Four posts hold the top plate of a racing quadcopter above its lower frame, with the electronics between them.

- Distance between the two plates' faces: 30 mm.
- Each end takes an M3 screw on the post's axis: 6.5 mm deep from below, 6 mm from above. Both are thread-locked and must come out for repairs.
- The plate's rim round the upper screw has a radius of 3.7 mm; the post should stay inside it.
- Soft camera mounts, 30 mm long, are pushed by hand over two of the posts and will be moulded to suit their diameter.
- Load: a 150 g action camera on the top plate, and the craft's 7 N when it lies upside down, plus crash knocks of no fixed size.
- Dry outdoor use, dust.
- Quantity: 4,000 a year.

A 5 mm round bar is the smallest sensible size here: it leaves 1 mm of wall round an M3 thread, where 4 mm would leave half that. It also stays well inside the plate's 7.4 mm rim. Even at the tapped ends the section is π/4 × (5² − 3²) = 12.6 mm², so the craft's own weight is no load at all; the wall is there for knocks.

Each end is threaded 8 mm deep, which takes the 6.5 mm screw with room to spare, and drilled 11 mm so that the tap has somewhere to run. About 6.5 mm in the middle stays solid.

Aluminium 6061-T6 turns easily and is light. The post is turned and tapped, with both faces square to the axis and 30 mm apart. Chamfers of 0.3 mm lead the soft mounts on without cutting them. It is anodised black. There are no flats, so a post that turns with its locked screw has to be gripped. The two posts in the camera mounts are covered from end to end and can't be gripped in place: there, turn one screw and hold the other with a second key until either lets go. Once the top plate is off, the mount slides off too, and the bare post can be gripped to free its other screw.

CAD program (CadQuery, mm):

```python
"""Standoff."""

import cadquery as cq

POST_D, POST_L = 5, 30
POST_TAP, POST_DRILL = 8, 11


def turned(profile):
    """The solid of a half section, given as (radius, height) corners."""
    return cq.Workplane("XZ").polyline(profile).close().revolve(360, (0, 0), (0, 1))


def drill_hole(d, depth):
    """A blind hole from z = 0 downward, with a 118 degree point."""
    return turned([(0, 0), (0, -depth - 0.3 * d), (d / 2, -depth), (d / 2, 0)])


tapped_hole = drill_hole(2.5, POST_DRILL).union(
    cq.Workplane("XY").circle(1.5).extrude(-POST_TAP)  # M3
)

post = (
    cq.Workplane("XY")
    .circle(POST_D / 2)
    .extrude(POST_L)
    .edges("%CIRCLE")
    .chamfer(0.3)
    .cut(tapped_hole.translate((0, 0, POST_L)))
    .cut(tapped_hole.rotate((0, 0, 0), (1, 0, 0), 180))
)

result = post
```
